A robot's controller must know when its lift is fully down and fully up. At each end of the stroke a steel pin, 20 mm across, comes to rest at a known place, and an M8 × 1 inductive sensor is to face it there.

Measured from the axis of the lift's front shaft:

- pin ends at 24 mm to either side and 50.6 mm up, 5.5 mm outward of the inner face of the beam that carries the shaft;
- top of that beam 29 mm up, so the sensors can reach out over it;
- two M4 threads in that inner face, at 24 mm to either side and 18 mm down;
- shaft radius up to 18 mm, turning;
- deck 25 mm below the axis.

The sensors are 45 mm long and switch at up to 2 mm. Their distance must be adjustable. There are no loads but the sensors' own weight and the robot's jolts. One is needed per robot, 2,000 a year.

Both sensors point the same way and the beam offers a flat face, so one flat plate does the job. It is laser-cut from 3 mm galvanised steel, with no bends.

The plate straddles the shaft. An opening 37 mm wide, open at the bottom, leaves 0.5 mm on each side of the 18 mm radius, and lets the plate drop over the shaft from above once the shaft is in place. The two legs, 23.5 mm wide, carry the M4 screw holes and end 1 mm above the deck.

The sensors screw into M8 × 1 threads in the plate itself. Three millimetres give three turns, enough for a 20 g sensor, and a nut locks each one. Turning the sensor sets its distance, about 1 mm from the pin, half its range. Both threads are placed in the same part as the fixing holes, so their spacing needs no setting.

The sensors stand 31 mm to either side of the shaft's axis, 7 mm farther out than the middle of the resting pin. Each switches once the pin's edge reaches its middle. Centred on the resting pin, it would do so about 10 mm early, with the lift still about 12 mm short of its end. Set 7 mm farther out, it switches with the lift about 4 mm short. At rest the pin's edge is then 3 mm past the sensor's middle, which leaves room for play in the holes and joints.

The sensors alone don't show those last 4 mm. The controller's programmer is asked to take the signal as a mark and count the rest of the way on the encoder of the lift's motor. If a restart loses the count, the lift must first run off the sensor and back.

The model, in CadQuery:

```python
"""Sensor plate."""

import cadquery as cq
from math import asin, cos, degrees, radians, sin

BOTH = (1, -1)
DECK_Z = 55
CLEAR = {3: 3.4, 4: 4.5, 5: 5.5, 6: 6.6, 8: 9, 12: 13.5}
STROKE = 60
LIFT_ARM = 70
TIE_ARM = 56
SHAFT_Z = 80
SHAFT_D = 35
SENSOR_D = 8
SENSOR_PLATE_T = 3
SENSOR_OUT = 7  # how far the sensors stand beyond the resting pin's middle, so that they switch late

ARM_SWING = degrees(asin(STROKE / 2 / LIFT_ARM))
CRANK_R = TIE_ARM * sin(radians(ARM_SWING))
CRANK_Z = SHAFT_Z + TIE_ARM * cos(radians(ARM_SWING))
SENSOR_PLATE_FIX = [(k * 24, DECK_Z + 7 - SHAFT_Z) for k in BOTH]
FAR = 600


def oblong(x0, x1, y0, y1, height, radius):
    """A block standing on the XY plane, its upright edges rounded by radius."""
    return (
        cq.Workplane("XY")
        .box(x1 - x0, y1 - y0, height, centered=False)
        .edges("|Z")
        .fillet(radius)
        .translate((x0, y0, 0))
    )


LIFT_SENSORS = [(k * (CRANK_R + SENSOR_OUT), CRANK_Z - SHAFT_Z) for k in BOTH]


def make_sensor_plate():
    """Holds a sensor before the pin's end at each end of the lift's stroke. The origin is on the shaft's axis, y is up, and the face at z = 3 lies on the beam."""
    plate = oblong(-CRANK_R - SENSOR_OUT - 11, CRANK_R + SENSOR_OUT + 11, DECK_Z + 1 - SHAFT_Z, CRANK_Z - SHAFT_Z + 11, SENSOR_PLATE_T, 4)
    plate = plate.cut(oblong(-SHAFT_D / 2 - 1, SHAFT_D / 2 + 1, -FAR, SHAFT_D / 2 + 2, SENSOR_PLATE_T, 16))
    fix_holes = cq.Workplane("XY").pushPoints(SENSOR_PLATE_FIX).circle(CLEAR[4] / 2).extrude(SENSOR_PLATE_T)
    sensor_holes = cq.Workplane("XY").pushPoints(LIFT_SENSORS).circle(SENSOR_D / 2).extrude(SENSOR_PLATE_T)
    return plate.cut(fix_holes).cut(sensor_holes)


result = make_sensor_plate()
```
